Housing of a pneumatic pallet coupling, on a robot wrist. Joint plane x = 0, x toward the robot; (y, z) from the clamping pin's axis.

- Wrist plate at x = 60: M8×30 cap screws at (±71, ±22), entered from the front; 6 mm dowels at (±71, 7.5).
- Steel seats, front at x = 0: ring 57 × 5, central; pads 16 × 4 at (±49, ±20.5). Bushes 12 × 6.8 from x = 0.2 at (±52, 0).
- Pin: 36 mm head, ends at x = 35.
- Two 22 mm slides on one line along y, at x = 20.5.
- Piston 120.8 × 41.8, its forks straddling the slides at y = ±41.
- Cover 4.9 thick from x = 55.
- Pallet half's flanks: 25°, y = ±63.1 at x = 0.

Three M5 air ports and two T-slot switches on top; 6 bar, and purge to ring and pads. Each slide presses forward with 13.7 kN. Coolant. Room 175 × 74. 500 a year.

The slides' load asks for strength and the wrist for low mass, so I mill the housing from 7075-T6 plate and hard anodise it against coolant. It is 159 × 62 mm; the length follows from the wrist screws.

One 22 mm bore serves both slides, so they stay in line. It enters from the far end and is blind at the near one. It is eased by 0.5 mm at the pin's socket and the forks' windows, so seals pass no sharp edge. About 4 mm of wall remains between the bore and the ring's seat, and the steel ring backs it.

The chamber, 121 × 42 mm, leaves 10 mm of wall above it for the 5 mm deep switch slots and the boost drilling. Four corner posts run on to x = 60, so the M8 screws clamp housing to plate directly and the cover lies between them.

The front face is at x = 0.5, so that the pallet half seats on steel only. Cross drillings from the ends carry purge air from the ring's seat to the pads.

The part in CadQuery (millimetres):

```python
"""Body."""

from math import radians, sqrt, tan
import cadquery as cq

SIDES = (-1, 1)
QUARTERS = [(s, t) for s in SIDES for t in SIDES]
LEAD = 0.5  # lead-in chamfer of seats and spigots
EDGE = 0.3  # lead-in chamfer of small holes
DRILL_POINT = 140
PITCH = {3: 0.5, 5: 0.8, 6: 1, 12: 1.75}
LENGTH, HEIGHT, DEPTH = 159, 62, 60
END, TOP = LENGTH / 2, HEIGHT / 2
CORNER_R = 9.5
FACE_X, FACE_CHAMFER, FACE_CORNER_R = 0.5, 0.6, 1.5  # the steel inlays stand proud of the face
FLANK_Y = 63
FLANK_ANGLE = 25
FLANK_SLOPE = tan(radians(FLANK_ANGLE))
FLANK_END_X = (END - FLANK_Y) / FLANK_SLOPE
MOUNT_Y, MOUNT_Z, MOUNT_SEAT_X = 71, 22, 39
M8_HOLE, M8_SINK = 8.5, 13.5
DOWEL_D = 6
DOWEL_Z = 7.5
DOWEL_DEPTH = 8
COVER_X = 55
NOTCH_Y, NOTCH_Z = 65, 17
NOTCH_R = 3
COVER_SCREW_Y, COVER_SCREW_Z, END_SCREW_Z = (13, 50), 26.7, -7.5
COVER_TAP, COVER_DRILL = 8.5, 10.5
PURGE_PORT_X = 9
PORT_X, PORT_Y = 25.5, 26  # boost on the near side, opening air on the far side
SPARE_X, SPARE_Y = 10.5, 43.5
PORT_TAP, PORT_DRILL, SPARE_TAP, SPARE_DRILL = 5.3, 9.3, 6.5, 9
SLOT_Y, SLOT_W, SLOT_STARTS = 37, 5.2, {-1: 13, 1: 19}
SLOT_DEPTH, SLOT_LIP, SLOT_INSIDE = 5, 1.5, 6.5
HEAD_R = 8
SOCKET_D, SOCKET_X, SOCKET_LEAD = 38, 35.3, 1
RING_D = 57
RING_L = 5
GALLERY_D = 47
PAD_Y = 49
PAD_Z = 20.5
PAD_D = 16
PAD_T = 4
BUSH_Y = 52
BUSH_D = 12
BUSH_X = 0.2
BUSH_L = 6.8
DOWEL_GRIP = 0.02  # holes that hold dowels are reamed this much under
CROSS_X, CROSS_Z, CROSS_END_Y = 9, 13.5, 18.5  # purge drillings from the flanks to behind the gallery
CROSS_SPOT_D, CROSS_SPOT_Y, CROSS_TAP = 7, 64.5, 8.5
FEED_D, FEED_Z = 2, 15.3  # from these to the gallery and the pads
CHANNEL_D, OPEN_Z, OPEN_DRILL = 3, 14.5, 18.5
INLET_Y, INLET_Z, INLET_W, INLET_DEPTH = 28, 13.5, 10, 1.2  # lets the opening air under a piston that stands on its stop
BOOST_D = 3.8
BOOST_Z = 24
BORE_D = 22
BORE_X = 20.5
BORE_END_Y = -62.5
BORE_DRILL_D, BORE_DRILL_Y, VENT_Y = 21.5, -63, -61
EASE, EASE_LAND, EASE_ANGLE = 0.5, 0.1, 20  # the bore is this much wider at the socket and the windows, with a ramp on each side for the O-rings
CAP_D = 24
CAP_Y = 62
GROOVE_W = 2
GLAND = 1.2
EASE_L = EASE / tan(radians(EASE_ANGLE))
CAM_Y = 41
CHAMBER_L, CHAMBER_H, CHAMBER_R, CHAMBER_X = 121, 42, 11.5, 36.8
LOBE_Y = 18.2
LOBE_R = 7.2
LOBE_FLOOR_X = 33
WINDOW_W, WINDOW_H, WINDOW_R, WINDOW_X = 15, 41.5, 5.2, 13.5
RECESS_L, RECESS_W, RECESS_DEPTH = 28, 2 * LOBE_R, INLET_DEPTH  # in the lobes' floors, for the forks' roots when the piston stands on its stop
SEAL_OFFSET, BULGE, BULGE_R = 2.2, 4.6, 5  # the cover's seal passes outside the boost channel
MOUNTS = [(s * MOUNT_Y, t * MOUNT_Z) for s, t in QUARTERS]
DOWELS = [(s * MOUNT_Y, DOWEL_Z) for s in SIDES]
COVER_SCREWS = [(s * y, t * COVER_SCREW_Z) for s in SIDES for y in COVER_SCREW_Y for t in SIDES] + [(s * MOUNT_Y, END_SCREW_Z) for s in SIDES]
PADS = [(s * PAD_Y, t * PAD_Z) for s, t in QUARTERS]
FEEDS = [(s * PAD_Y, t * FEED_Z) for s, t in QUARTERS]
GALLERY_FEEDS = [(s * sqrt(GALLERY_D ** 2 / 4 - CROSS_Z ** 2), t * CROSS_Z) for s, t in QUARTERS]
EASED = [(y - w / 2 - EASE_LAND, y + w / 2 + EASE_LAND) for y, w in ((-CAM_Y, WINDOW_W), (0, SOCKET_D), (CAM_Y, WINDOW_W))]
RECESSES = [(s * CAM_Y, t * (CHAMBER_H - RECESS_W) / 2) for s, t in QUARTERS]
BUSHES = [(s * BUSH_Y, 0) for s in SIDES]
PORTS = [(PORT_X, -PORT_Y), (PURGE_PORT_X, 0), (PORT_X, PORT_Y)]
SPARE_PORTS = [(SPARE_X, s * SPARE_Y) for s in SIDES]


def body_outline():
    half = [(FACE_X, FLANK_Y + FACE_X * FLANK_SLOPE), (FLANK_END_X, END), (DEPTH, END)]
    return [(x, -y) for x, y in half] + half[::-1]


def cover_seal_outline(grow=0):
    """The middle line of the cover's seal, or a line beside it."""
    offset, slant = SEAL_OFFSET + grow, radians(50)
    y, z, r = CHAMBER_L / 2 + offset, CHAMBER_H / 2 + offset, CHAMBER_R + offset
    shift = grow * tan(slant / 2)
    crest = BULGE_R * tan(slant / 2) + 0.1
    foot = crest + BULGE / tan(slant)
    half = [(foot + shift, z, BULGE_R - grow), (crest + shift, z + BULGE, BULGE_R + grow)]
    bulge = [(-PORT_Y + u, v, q) for u, v, q in half] + [(-PORT_Y - u, v, q) for u, v, q in half[::-1]]
    return [(y, -z, r), (y, z, r)] + bulge + [(-y, z, r), (-y, -z, r)]


def outline(corners):
    """The face inside these corners, each rounded with its radius."""
    sketch = cq.Sketch().polygon([c[:2] for c in corners + corners[:1]])
    for u, v, radius in corners:
        sketch = sketch.reset().vertices(cq.selectors.NearestToPointSelector((u, v, 0))).fillet(radius)
    return sketch.reset()


def across(x):
    """The plane at x, square to the pin, in which u is y and v is z."""
    return cq.Workplane("YZ", origin=(x, 0, 0))


def point_length(d):
    return d / 2 / tan(radians(DRILL_POINT / 2))


def hole(*steps, lead=0, point=False):
    """A stepped hole down from z = 0: (diameter, depth) for each step, a lead-in at its mouth, and a flat or drilled bottom."""
    profile, z = [(0, 0), (steps[0][0] / 2 + lead, 0)][:2 if lead else 1], -lead
    for d, depth in steps:
        profile += [(d / 2, z), (d / 2, -depth)]
        z = -depth
    profile.append((0, z - point * point_length(steps[-1][0])))
    return cq.Workplane("XZ").polyline(profile).close().revolve(360, (0, 0, 0), (0, 1, 0))


def tapped(d, thread, drilled):
    return hole((d, thread), (d - PITCH[d], drilled), point=True)


def cut(body, tool, mouths, out):
    """Cuts the hole at each of these places, with its mouth looking out that way."""
    tools = [tool.val().moved(cq.Plane(mouth, normal=out).location) for mouth in mouths]
    return body.cut(cq.Compound.makeCompound(tools))


def on_x(x, places):
    return [(x, y, z) for y, z in places]


def on_z(z, places):
    return [(x, y, z) for x, y in places]


FRONT, REAR, UP, DOWN = (-1, 0, 0), (1, 0, 0), (0, 0, 1), (0, 0, -1)

# Block with flanks and rounded long corners
body = (
    cq.Workplane("XY", origin=(0, 0, -TOP))
    .polyline(body_outline()).close()
    .extrude(HEIGHT)
    .edges("|Z and <X").fillet(FACE_CORNER_R)
    .intersect(across(0).rect(LENGTH, HEIGHT).extrude(DEPTH).edges("|X").fillet(CORNER_R))
)
for t in SIDES:
    edge = [(0, t * TOP), (0, t * (TOP - FACE_CHAMFER - FACE_X)), (FACE_X + FACE_CHAMFER, t * TOP)]
    body = body.cut(cq.Workplane("XZ").polyline(edge).close().extrude(END, both=True))

# Cover seat between four corner posts
posts = (
    across(COVER_X)
    .rarray(NOTCH_Y + END + NOTCH_R, NOTCH_Z + TOP + NOTCH_R, 2, 2)
    .rect(END + NOTCH_R - NOTCH_Y, TOP + NOTCH_R - NOTCH_Z)
    .extrude(DEPTH - COVER_X)
    .edges("|X").fillet(NOTCH_R)
)
body = body.cut(across(COVER_X).rect(LENGTH, HEIGHT).extrude(DEPTH - COVER_X).cut(posts))

# Piston chamber, its two deeper lobes, and the windows in which the forks straddle the slides
chamber = across(CHAMBER_X).rect(CHAMBER_L, CHAMBER_H).extrude(COVER_X - CHAMBER_X).edges("|X").fillet(CHAMBER_R)
lobe = (
    across(LOBE_FLOOR_X)
    .center((LOBE_Y + CHAMBER_L / 2) / 2, 0)
    .rect(CHAMBER_L / 2 - LOBE_Y, CHAMBER_H)
    .extrude(CHAMBER_X - LOBE_FLOOR_X)
    .edges("|X and >Y").fillet(CHAMBER_R)
    .edges("|X and <Y").fillet(LOBE_R)
)
windows = (
    across(WINDOW_X)
    .pushPoints([(s * CAM_Y, 0) for s in SIDES])
    .rect(WINDOW_W, WINDOW_H)
    .extrude(LOBE_FLOOR_X - WINDOW_X)
    .edges("|X").fillet(WINDOW_R)
)
recesses = across(LOBE_FLOOR_X).pushPoints(RECESSES).slot2D(RECESS_L, RECESS_W).extrude(-RECESS_DEPTH)
body = body.cut(chamber).cut(lobe).cut(lobe.mirror("XZ")).cut(windows).cut(recesses)
chamber_lead = (
    across(COVER_X)
    .sketch()
    .rect(CHAMBER_L + 2 * LEAD, CHAMBER_H + 2 * LEAD)
    .vertices().fillet(CHAMBER_R + LEAD)
    .finalize()
    .extrude(-LEAD / tan(radians(30)), taper=30)
)
body = body.cut(chamber_lead)
groove = (
    across(COVER_X).placeSketch(outline(cover_seal_outline(GROOVE_W / 2))).extrude(-GLAND)
    .cut(across(COVER_X).placeSketch(outline(cover_seal_outline(-GROOVE_W / 2))).extrude(-GLAND))
)
body = body.cut(groove)

# Pin socket and the seats of ring, pads and bushes
body = cut(body, hole((RING_D, RING_L - FACE_X), lead=EDGE), [(FACE_X, 0, 0)], FRONT)
r = SOCKET_D / 2
socket = (
    cq.Workplane("XY")
    .moveTo(RING_L, 0)
    .lineTo(RING_L, r + SOCKET_LEAD)
    .lineTo(RING_L + SOCKET_LEAD, r)
    .lineTo(SOCKET_X - HEAD_R, r)
    .tangentArcPoint((SOCKET_X, r - HEAD_R), relative=False)
    .lineTo(SOCKET_X, 0)
    .close()
    .revolve(360, (0, 0, 0), (1, 0, 0))
)
body = body.cut(socket)
body = cut(body, hole((PAD_D, PAD_T - FACE_X), lead=EDGE), on_x(FACE_X, PADS), FRONT)
body = cut(body, hole((BUSH_D, BUSH_X + BUSH_L - FACE_X), lead=EDGE), on_x(FACE_X, BUSHES), FRONT)

# Slide bore, with the cap's seat at the far end and a vent at the blind one, eased wherever it is cut open
body = cut(body, hole((CAP_D, END - CAP_Y)), [(BORE_X, END, 0)], (0, 1, 0))
body = cut(body, hole((BORE_D, CAP_Y - BORE_END_Y), (BORE_DRILL_D, CAP_Y - BORE_DRILL_Y), lead=LEAD, point=True), [(BORE_X, CAP_Y, 0)], (0, 1, 0))
body = cut(body, hole((CHANNEL_D, TOP - BORE_D / 2 + 1)), [(BORE_X, VENT_Y, -TOP)], DOWN)
r = BORE_D / 2
for a, b in EASED:
    ease = [(0, a - 2 * EASE_L), (r - EASE, a - 2 * EASE_L), (r + EASE, a), (r + EASE, b), (r - EASE, b + 2 * EASE_L), (0, b + 2 * EASE_L)]
    body = body.cut(cq.Workplane("XY", origin=(BORE_X, 0, 0)).polyline(ease).close().revolve(360, (0, 0, 0), (0, 1, 0)))

# Screws and dowels
body = cut(body, hole((M8_SINK, MOUNT_SEAT_X), (M8_HOLE, DEPTH)), on_x(0, MOUNTS), FRONT)
body = cut(body, hole((DOWEL_D - DOWEL_GRIP, DOWEL_DEPTH), (DOWEL_D - 0.2, DOWEL_DEPTH + 1), lead=EDGE, point=True), on_x(COVER_X, DOWELS), REAR)
body = cut(body, tapped(3, COVER_TAP, COVER_DRILL), on_x(COVER_X, COVER_SCREWS), REAR)

# Switch slots
for s in SIDES:
    for width, top in ((SLOT_W, TOP), (SLOT_INSIDE, TOP - SLOT_LIP)):
        slot = (
            cq.Workplane("XY", origin=(DEPTH, s * SLOT_Y, TOP - SLOT_DEPTH))
            .slot2D(2 * (DEPTH - SLOT_STARTS[s] - SLOT_W / 2) + width, width)
            .extrude(top - TOP + SLOT_DEPTH)
        )
        body = body.cut(slot)

# Ports; opening air goes to the front of the piston, boost air behind it
body = cut(body, tapped(5, PORT_TAP, PORT_DRILL), on_z(TOP, PORTS), UP)
body = cut(body, tapped(5, SPARE_TAP, SPARE_DRILL), on_z(TOP, SPARE_PORTS), UP)
body = cut(body, hole((CHANNEL_D, OPEN_DRILL), point=True), [(PORT_X, PORT_Y, TOP)], UP)
body = cut(body, hole((CHANNEL_D, LOBE_FLOOR_X - PORT_X)), [(LOBE_FLOOR_X, PORT_Y, OPEN_Z)], REAR)
inlet = (
    across(LOBE_FLOOR_X)
    .center((INLET_Y + CAM_Y) / 2, INLET_Z)
    .slot2D(CAM_Y - INLET_Y + INLET_W, INLET_W)
    .extrude(-INLET_DEPTH)
)
body = body.cut(inlet)
body = cut(body, hole((BOOST_D, COVER_X - PORT_X - 1), point=True), [(COVER_X, -PORT_Y, BOOST_Z)], REAR)

# Purge air goes from its port to the ring's gallery, and from there to the pads
body = cut(body, hole((CHANNEL_D, PURGE_PORT_X - RING_L)), [(RING_L, 0, GALLERY_D / 2)], FRONT)
for s in SIDES:
    body = cut(body, hole((CROSS_SPOT_D, END - CROSS_SPOT_Y)), [(CROSS_X, s * END, t * CROSS_Z) for t in SIDES], (0, s, 0))
    body = cut(body, tapped(6, CROSS_TAP, CROSS_SPOT_Y - CROSS_END_Y), [(CROSS_X, s * CROSS_SPOT_Y, t * CROSS_Z) for t in SIDES], (0, s, 0))
body = cut(body, hole((FEED_D, CROSS_X - RING_L)), on_x(RING_L, GALLERY_FEEDS), FRONT)
body = cut(body, hole((FEED_D, CROSS_X - PAD_T)), on_x(PAD_T, FEEDS), FRONT)
body = cut(body, hole((CHANNEL_D, TOP - CROSS_Z), point=True), on_z(TOP, SPARE_PORTS), UP)

result = body
```
